Please design the cross wall between the lift and the front electrical bay of a pallet carrier. Heights are from the floor, x from the vehicle's middle.

It is welded between two side webs with inner faces at x ±235, on a floor plate with its top at 40 and slots 40.4 x 4.4 at x ±70. Rails run along the webs, underside 254, inner edges at x ±232. The lift plate's underside is at 264. Two deck rails, 12 wide, cross the wall at x ±109.5 with undersides at 260.

The wall bears one end of a 25 mm axle pin at height 80, with 3.2 kN, and a flanged bearing for a 15 mm shaft at 125, bolts 53 apart. Oblong cable bushes, 35 x 63, sit at x ±213, height 210. The lift motor's cable passes near the middle at about 216. Below the bay's floor, top at 141 between x ±115 and at 176 beyond, nothing else may be open. We need 40 a year.

The wall has to hold a pin, a bearing and cables, and to close off the wheels below the bay. A flat plate does all of it: S355, 4 mm, laser cut, tapped and welded in.

The pin's 3.2 kN on 25 x 4 mm gives 32 MPa, so the plate needs no boss. Its hole is 25.2 mm, and a bar through it lines the wall up during welding. The shaft gets an 18 mm hole with an M5 thread on each side.

Two tabs, 40 mm long and 4 mm deep, drop into the floor's slots. The top edge steps in to x ±231.8 so that it passes between the rails up to 264, and has notches for the deck rails.

The cable window is 210 x 90 mm with 25 mm corners. Its lower edge is at 155, above the bay's floor, so spray from the castors stays below.

CAD program (CadQuery, mm):

```python
"""Front bulkhead. It bears one end of the front axle's pin, and the hand drive's bearing."""

import cadquery as cq

DECK_TOP = 275
DECK_T = 3
DECK_Z = DECK_TOP - DECK_T
DECK_GAP = 2  # the deck is in three; its seams follow the beams this far inside them
SKIRT_Z = 32
PANEL_T, SEAM = 2, 1
BEAM_X = 175
BEAM_W = 128
FLOOR_Z = SKIRT_Z + PANEL_T
FLOOR_T = 6
FLOOR_TOP = FLOOR_Z + FLOOR_T
WEB_X, WEB_T = 235, 4
TAB_L, TAB_H, TAB_PLAY = 40, 4, 0.2
CROSS_TABS = (-70, 70)
PLATE_T = 8
PLATE_Z = DECK_Z - PLATE_T
RAIL_X = 232
RAIL_T = 10
RAIL_Z = PLATE_Z - RAIL_T
LANE_X, LANE_Z, LANE, LANE_R = 213, 210, (35, 63), 9  # cable way through the bulkheads
BULKHEAD_WINDOW_TOP = 245
FRONT_BULKHEAD_WINDOW = (210, 90)
SEAM_RAIL_W = 12
SEAM_RAIL_T = 10
FOAM_GAP = 2
SEAM_X, SEAM_RAIL_Z = BEAM_X - BEAM_W / 2 - DECK_GAP + SEAM / 2, DECK_Z - FOAM_GAP - SEAM_RAIL_T
SWING_Z = 80
SWING_PIN = 25
LIFT_DROP = 66
HAND_D = 15
HAND_BEARING_HOLES = 53
CRADLE_Z = 191
HAND_Z = CRADLE_Z - LIFT_DROP

HAND_BEARING_SCREWS = [(HAND_BEARING_HOLES / 2, HAND_Z), (-HAND_BEARING_HOLES / 2, HAND_Z)]


def bulkhead(window):
    half = [(WEB_X, FLOOR_TOP), (WEB_X, RAIL_Z), (RAIL_X - TAB_PLAY, RAIL_Z), (RAIL_X - TAB_PLAY, PLATE_Z)]
    tabs = (
        cq.Workplane("XZ")
        .pushPoints([(x, FLOOR_TOP - TAB_H / 2) for x in CROSS_TABS])
        .rect(TAB_L, TAB_H)
        .extrude(WEB_T)
    )
    opening = (
        cq.Workplane("XZ")
        .center(0, BULKHEAD_WINDOW_TOP - window[1] / 2)
        .rect(*window)
        .extrude(WEB_T)
        .edges("|Y")
        .fillet(25)
    )
    lane = cq.Workplane("XZ").center(LANE_X, LANE_Z).rect(*LANE).extrude(WEB_T).edges("|Y").fillet(LANE_R)
    seam_rails = (
        cq.Workplane("XZ")
        .pushPoints([(x, SEAM_RAIL_Z + SEAM_RAIL_T / 2) for x in (-SEAM_X, SEAM_X)])
        .rect(SEAM_RAIL_W + 2 * TAB_PLAY, SEAM_RAIL_T)
        .extrude(WEB_T)
    )
    return (
        cq.Workplane("XZ")
        .polyline(half + [(-x, z) for x, z in half[::-1]])
        .close()
        .extrude(WEB_T)
        .union(tabs)
        .cut(opening)
        .cut(lane)
        .cut(lane.translate((-2 * LANE_X, 0, 0)))
        .cut(seam_rails)
    )


def holes(d, points):
    """Round holes, to be taken out of the wall."""
    return cq.Workplane("XZ").pushPoints(points).circle(d / 2).extrude(WEB_T)


result = (
    bulkhead(FRONT_BULKHEAD_WINDOW)
    .cut(holes(SWING_PIN + TAB_PLAY, [(0, SWING_Z)]))
    .cut(holes(HAND_D + 3, [(0, HAND_Z)]))
    .cut(holes(5, HAND_BEARING_SCREWS))
)
```
